A collar slides down a mast and presses two hooks onto the top crate of a stack. This is the collar's side plate, one on each side, 40 a year.

Take the pull pin as datum, on the mast's centre line; the pin is 8 mm. The plate lies against two plastic glides that reach from 25 mm below to 30 mm above the pin. M6 bolts clamp them, 47 mm in front of and behind the pin, at heights of -13 and +18 mm. The hook is 12 mm thick and lies outside the plate. Its two M6 screws sit 30 and 95 mm forward, 48 mm up, each with a 1.6 mm washer.

The stack's end stands 135 mm forward, and its top comes 33 mm above the pin, so the plate must stay behind it. Each side pulls up to 79 N, about 155 mm forward. It is wiped daily.

The plate joins three things at different heights: pin, glides and hook. A flat laser-cut profile does that with no bend or weld, and stainless needs no paint.

The thickness comes from the hook's screws. A 20 mm screw passes washer and hook, 13.6 mm together, and has 6.4 mm left. A 6 mm plate takes that as a full thread, with no nut inside the collar.

The bending is small: 79 N x 155 mm = 12 N m. Across the 55 mm high part at the pin that makes about 4 MPa.

The outline follows the glides from -25 to +30 mm and runs 10 mm past the rear bolts. In front it rises to 63 mm to back the hook, and ends 110 mm forward, 25 mm short of the stack. Corners have a 5 mm radius. Both sides use the same plate, since all its holes go through.

The part in FreeCAD (millimetres):

```python
"""Collar plate."""

import FreeCAD as App
import Part
from FreeCAD import Vector

MAST_D = 80
COLLAR_LOW = -25
COLLAR_HIGH = 30
COLLAR_T = 6
COLLAR_NOSE = 110
GLIDE_BACK = 14
COLLAR_BOLTS = [(side * (MAST_D / 2 + GLIDE_BACK / 2), z) for side in (-1, 1) for z in (-13, 18)]
HOOK_FROM = 15
HOOK_HIGH = 63
HOOK_SCREWS = [(30, 48), (95, 48)]
CLEARANCE = {3: 3.4, 4: 4.5, 5: 5.5, 6: 6.6, 8: 9, 10: 11, 12: 13.5, 16: 17.5}
Z = Vector(0, 0, 1)


def holes(points, way, d, depth):
    """Plain holes into the face that looks along way."""
    return [Part.makeCylinder(d / 2, depth, Vector(*p), way * -1) for p in points]


def on(points, z):
    return [(x, y, z) for x, y in points]


rear = -MAST_D / 2 - GLIDE_BACK - 3
outline = [(rear, COLLAR_LOW), (COLLAR_NOSE - 45, COLLAR_LOW), (COLLAR_NOSE, COLLAR_HIGH - 20), (COLLAR_NOSE, HOOK_HIGH), (HOOK_FROM, HOOK_HIGH), (HOOK_FROM, COLLAR_HIGH), (rear, COLLAR_HIGH)]
profile = Part.makePolygon([Vector(*p) for p in on(outline + outline[:1], 0)])
plate = Part.Face(profile).extrude(Z * COLLAR_T)

# the upright edges are the only ones centred at half thickness
corners = [e for e in plate.Edges if abs(e.CenterOfMass.z - COLLAR_T / 2) < 0.01]
plate = plate.makeFillet(5, corners)

plate = plate.cut(
    holes(on(COLLAR_BOLTS, COLLAR_T), Z, CLEARANCE[6], COLLAR_T)
    + holes([(0, 0, COLLAR_T)], Z, 8.3, COLLAR_T)
    + holes(on(HOOK_SCREWS, COLLAR_T), Z, 6, COLLAR_T)
)

result = plate
Part.show(result)
```
